Design the root block of a robot finger, 800 a year. Datum: knuckle axis; y to the back, z to the fingertip.

- Knuckle: 3 mm pin in two bushes, 4 mm outside, 3.6 long. The finger's fork is 11.2 wide inside.
- A 2 mm link runs centrally on a 2.5 mm pin at y 4.7, z 4.5.
- Drive axis: y -4.7, along z. Motor face at z -42.6; nose 10 x 3.5 with a flat. Distances from that face: M10 x 0.5 ring 3.7 to 7.2; 9.3 mm collar to 8.4; 8 mm bearing to 11.9; disc springs to 13.1. At 210 N these have given 0.28, and the bearing may take no more.
- A 7 mm barrel nut, 11 long, pulls an 8 mm wide link and must stop at z -12.4 and -22.4. The 2.5 mm pin at the link's other end crosses the block's whole width and circles the knuckle axis at 7.2 mm, down to y -3.9, z -6.
- Palm groove: 11.1 wide, 4.2 deep, floor 6.7 behind the axis, 4° nearer downward. Two M2 screws from behind, 14.5 and 21 below the axis along the groove, and a 2.5 mm stop pin 9.8 below it hold the block.

The screw pulls 1240 N at worst.

One piece holds knuckle, screw bearing, nut guide and motor, so their alignment comes from the machine and not from the fitter. It is milled from 6061 bar in four set-ups and anodised.

The body is 11 mm wide for fork and groove. Round the M10 thread that would leave a 0.5 mm wall, so the foot is 12 mm wide there, but only in front of the groove.

The drive bore steps from 9.5 to 8.1 mm at 8.68 mm from the motor's face, 0.28 beyond the collar. On this ledge the collar lands at 210 N. The remaining 1030 N on 16.4 mm² is 63 MPa, and 6061-T6 yields at 275.

A channel 8.2 mm wide clears the drive link and leaves 1.4 mm side walls. The nut's ends run in 7 mm slots through them, and the slots' round ends are the stops.

A 2.2 mm slot takes the central link. An M2 set screw on the nose's flat holds the motor, so it can be drawn out again.

CAD program (CadQuery, mm):

```python
"""Knuckle block."""

import math
import cadquery as cq

LEAD_IN = 0.3  # chamfer at the mouths of bores
SLIDE_GAP = 0.05  # a side, between cut metal faces
POCKET_R = 2.1  # inside corners that a 4 mm cutter makes
LINK_PIN_D = 2.5
PIN_PRESS = 0.02
LINK_PIN_SEAT = LINK_PIN_D - PIN_PRESS
BUSH_D = 4
MOTOR_D = 12
FINGER_NOSE_D = 10
NOSE_FLAT = 4.1
SET_SCREW_AT = 2
SET_BOSS = 8.4
BEARING_W = 3.5
RING_START = 3.7
RING_L = 3.5
RING_THREAD_L = 1.8
RING_PITCH = 0.5
RING_END = RING_START + RING_L
RING_TAPPED = RING_START + RING_THREAD_L + 1.5 * RING_PITCH
SHOULDER_BORE = 4.4
DISC_D = 8
DISC_H = 0.6
DISC_PRELOAD, DISC_TRAVEL = 0.01, 0.15  # of each; the ring is run in 15 degrees past touching, so there is no end float
FINGER_BEARING_AT = RING_END + 1.2
DISC_SEAT_D = DISC_D + 0.1
LEDGE = FINGER_BEARING_AT + 2 * (DISC_TRAVEL - DISC_PRELOAD)
DISCS_AT = FINGER_BEARING_AT + BEARING_W
FINGER_SHOULDER, CHANNEL_START = DISCS_AT + 2 * (DISC_H - DISC_PRELOAD), 14.3
NUT_D = 7
NUT_EYE_R = 4.7
NUT_WALL = 2
DRIVE_TILT, DRIVE_Y = 4, -4.7  # a drive leans out of its cradle and passes in front of the knuckle, in line with the crank
OPEN, CLOSED = -15, 75  # first segment, from the line of its drive
ANCHOR_ARM = (6.5, -46)
CRANK_ARM = (7.2, 72)
DRIVE_LINK_L = 16.4
DRIVE_LINK_W = 8
LINK_SLOT = 2.2
BLOCK_W, BLOCK_BACK, BLOCK_FRONT, BLOCK_L = 11, 6.7, NUT_D / 2 + NUT_WALL, 42.6  # its back from the knuckle, its front from the screw
BLOCK_FOOT_W, BLOCK_FOOT_BACK, BLOCK_FOOT_L = 12, 3.2, 10  # it is wider round the drive's bore, in front of the cradle
KNUCKLE_R, BOSS_R, TONGUE_ROOT, CHANNEL_END, CRANK_HOLLOW = 3.3, 2.5, -2.5, -3.4, (-3.9, -5.5)
CHANNEL_W, CHANNEL_FLOOR, CHANNEL_R = DRIVE_LINK_W + 4 * SLIDE_GAP, NUT_EYE_R + 0.3, 1.55
BLOCK_SCREWS = (-14.5, -21)
CRADLE_PIN_AT = -9.8


def polar(radius, angle):
    """The point at that angle from +Z towards -Y."""
    return -radius * math.sin(math.radians(angle)), radius * math.cos(math.radians(angle))


def bearing(start, end):
    return math.degrees(math.atan2(start[0] - end[0], end[1] - start[1]))


def turned(point, angle):
    return polar(math.hypot(*point), bearing((0, 0), point) + angle)


ANCHOR = polar(*ANCHOR_ARM)
CRANK = polar(*CRANK_ARM)


def nut_height(first):
    y, z = turned(CRANK, first)
    return z - math.sqrt(DRIVE_LINK_L**2 - (y - DRIVE_Y) ** 2)


NUT_ENDS = [(DRIVE_Y, nut_height(a)) for a in (OPEN, CLOSED)]


def contour(*circles):
    """The outline of a band laid anticlockwise round circles (y, z, radius): radius 0 is a corner, a negative one a hollow."""
    runs = []
    for (u0, v0, r0), (u1, v1, r1) in zip(circles, circles[1:] + circles[:1]):
        out = math.atan2(v1 - v0, u1 - u0) - math.acos((r0 - r1) / math.hypot(u1 - u0, v1 - v0))
        runs.append([(u + r * math.cos(out), v + r * math.sin(out)) for u, v, r in ((u0, v0, r0), (u1, v1, r1))])
    outline = cq.Workplane("YZ").moveTo(*runs[0][0])
    for (_, end), (following, _) in zip(runs, runs[1:] + runs[:1]):
        outline = outline.lineTo(*end)
        if math.dist(end, following) > 1e-6:
            outline = outline.tangentArcPoint(following, relative=False)
    return outline.close()


def round_body(*steps):
    """A solid turned about Z through (diameter, z) points."""
    points = [(0, steps[0][1]), *[(d / 2, z) for d, z in steps], (0, steps[-1][1])]
    return cq.Workplane("XZ").polyline(points).close().revolve(360, (0, 0, 0), (0, 1, 0))


def pin_hole(d, length, lead=LEAD_IN):
    """A through hole with a lead-in at each end, about its middle."""
    return round_body((d + 2 * lead, -length / 2), (d, lead - length / 2), (d, length / 2 - lead), (d + 2 * lead, length / 2))


def drive_bore(nose, ledge, seat, shoulder):
    """The seat of the motor's nose, the thrust ring's thread, the core that pilots the ring, and a screw's bearing seat."""
    core = nose - RING_PITCH
    return round_body((nose + 2 * LEAD_IN, 0), (nose, LEAD_IN), (nose, RING_TAPPED), (core, RING_TAPPED), (core, ledge), (seat, ledge), (seat, shoulder))


def in_cradle(body):
    """Leans a body with the cradle, about the knuckle."""
    return body.rotate((0, 0, 0), (1, 0, 0), -DRIVE_TILT)


FINGER_DRIVE = (0, DRIVE_Y, -BLOCK_L)  # in a knuckle block; a drive's Y is the side of its set screw


def back(z):
    """It lies on the cradle's floor."""
    return (BLOCK_BACK + z * math.sin(math.radians(DRIVE_TILT))) / math.cos(math.radians(DRIVE_TILT))


face, top, front = -BLOCK_L, NUT_ENDS[0][1] - 0.7, DRIVE_Y - BLOCK_FOOT_W / 2

block = contour(
    (front, face + BLOCK_FOOT_L, 0),
    (front, face, 0),
    (back(face) - LEAD_IN, face, 0),
    (back(face + LEAD_IN), face + LEAD_IN, 0),
    (*turned((BLOCK_BACK + 4, -2), -DRIVE_TILT), -4),
    (*ANCHOR, BOSS_R),
    (0, 0, KNUCKLE_R),
    (*CRANK_HOLLOW, -POCKET_R),
    (DRIVE_Y, top, BLOCK_FRONT),
).extrude(BLOCK_W / 2, both=True)
nut_slot = contour(*[(*end, NUT_D / 2) for end in NUT_ENDS]).extrude(BLOCK_W / 2, both=True)
block = block.cut(nut_slot)

foot = cq.Workplane("XY", origin=(0, front, face)).box(
    BLOCK_FOOT_W, BLOCK_FOOT_W / 2 + BLOCK_FOOT_BACK, BLOCK_FOOT_L, centered=(True, False, False)
)
block = block.union(foot)

# channel for the drive link
channel = (
    cq.Workplane("XZ", origin=(0, DRIVE_Y + CHANNEL_FLOOR, face + CHANNEL_START))
    .box(CHANNEL_W, CHANNEL_END - face - CHANNEL_START, MOTOR_D, centered=(True, False, False))
    .edges("|Y")
    .fillet(CHANNEL_R)
)
block = block.cut(channel)

block = block.cut(drive_bore(FINGER_NOSE_D, LEDGE, DISC_SEAT_D, FINGER_SHOULDER).translate(FINGER_DRIVE))
block = block.cut(cq.Workplane("XY", origin=FINGER_DRIVE).circle(SHOULDER_BORE / 2).extrude(CHANNEL_START))

set_screw_hole = (
    cq.Workplane("XZ", origin=(0, DRIVE_Y + NOSE_FLAT, face + SET_SCREW_AT))
    .circle(2 / 2)  # M2
    .extrude(-SET_BOSS)
)
block = block.cut(set_screw_hole)

# slot for the coupling link
link_slot = cq.Workplane("XY", origin=(0, 0, TONGUE_ROOT)).box(
    LINK_SLOT, 2 * BLOCK_W, BLOCK_W, centered=(True, True, False)
)
block = block.cut(link_slot)

for point, d in (((0, 0), BUSH_D), (ANCHOR, LINK_PIN_SEAT)):
    block = block.cut(pin_hole(d, BLOCK_W).rotate((0, 0, 0), (0, 1, 0), 90).translate((0, *point)))

for z in BLOCK_SCREWS:
    screw_hole = cq.Workplane("XZ", origin=(0, 0, z)).circle(2 / 2).extrude(-2 * BLOCK_BACK)  # M2
    block = block.cut(in_cradle(screw_hole))

cradle_pin = pin_hole(LINK_PIN_SEAT, 2 * BLOCK_BACK).rotate((0, 0, 0), (1, 0, 0), -90).translate((0, 0, CRADLE_PIN_AT))
block = block.cut(in_cradle(cradle_pin))

result = block
```
